This shaft carries a hand's turn into a small lift. Distances run along its axis, from the lift's centreline toward the hand.

- It turns in plain plastic bushes of 6.35 mm bore, at -15.9 to -11.1, 3.1 to 7.9 and 23.0 to 35.7 mm. The bore in the housing ends at -19.1 mm.
- A cam centred at 11.6 mm is held by a 6-32 set screw.
- A brake drum from -11 to 3 mm is held by a 6-32 screw crossing the axis at -6.5 mm. Seen from the hand, that screw's line lies 35 degrees clockwise from the set screw's.
- The grip is a 12 mm crossbar at 128.5 mm, with a 6.35 mm hole through it.
- It is put in from the hand's side with the grip already on, and must draw out again for cleaning.
- Worst case: 100 N sideways on the grip together with 3 N m.
- Clean room, no plating. 60 a year.

The bushes fix the diameter near 6.35 mm, so strength has to come from the steel. The 100 N push acts 92.8 mm beyond the outer bush: 9,280 N mm on a 6.31 mm round is 376 MPa, and with the twist about 390 MPa. Annealed 304 would bend. 17-4PH, age hardened, yields at about 1,000 MPa and needs no coating.

It is turned, then ground to 6.31 mm, which gives 0.04 mm of running clearance in stock bushes.

For the set screw there is a flat 5 mm long and 0.6 mm deep. The screw's marks stay below the round, so the shaft still draws out through its bushes. The drum takes the full 3 N m at its stop, so its screw goes right through, in a close 3.55 mm hole.

The hand end is knurled up to 6.44 mm over 11 mm. Pressed into the crossbar it is 0.09 mm tight; it starts level with the bar's near side and ends 1 mm short of the far side.

CAD program (build123d, mm):

```python
"""Handle shaft."""

from build123d import *

EDGE = 0.3
SLOT_Y = 11.6
SET_ANGLE = 35  # the set screw lies in the idle half of the cam
SHAFT_D = 6.31
SHAFT_START, FLAT_DEPTH, FLAT_W = -16.5, 0.6, 5
SPIGOT_D, SPIGOT_L = 6.44, 11  # knurled, and pressed into the crossbar, ending 1 short of its far side
BAR_D = 12
BAR_Y = 128.5
DOG_SCREW_Y = -6.5
DOG_HOLE = 3.55
SHOULDER_Y = BAR_Y - BAR_D / 2
FLAT_R = SHAFT_D / 2 - FLAT_DEPTH
UP = (Align.CENTER, Align.CENTER, Align.MIN)
TO_SET_SCREW = Rot(Y=180 + SET_ANGLE)
HOLE_FROM_FLAT = TO_SET_SCREW.inverse()

with BuildPart() as shaft:
    with BuildSketch(Plane.ZX.offset(SHAFT_START)):
        Circle(SHAFT_D / 2)
    extrude(amount=SHOULDER_Y - SHAFT_START)
    with BuildSketch(Plane.ZX.offset(SHOULDER_Y)):
        Circle(SPIGOT_D / 2)
    extrude(amount=SPIGOT_L)
    rims = shaft.edges().sort_by(Axis.Y)
    chamfer([rims[0], rims[-1]], EDGE)
    with Locations((0, SLOT_Y, FLAT_R)):
        Box(SHAFT_D, FLAT_W, SHAFT_D, align=UP, mode=Mode.SUBTRACT)
    with Locations(Pos(Y=DOG_SCREW_Y) * HOLE_FROM_FLAT):
        Hole(DOG_HOLE / 2)

result = shaft.part
```
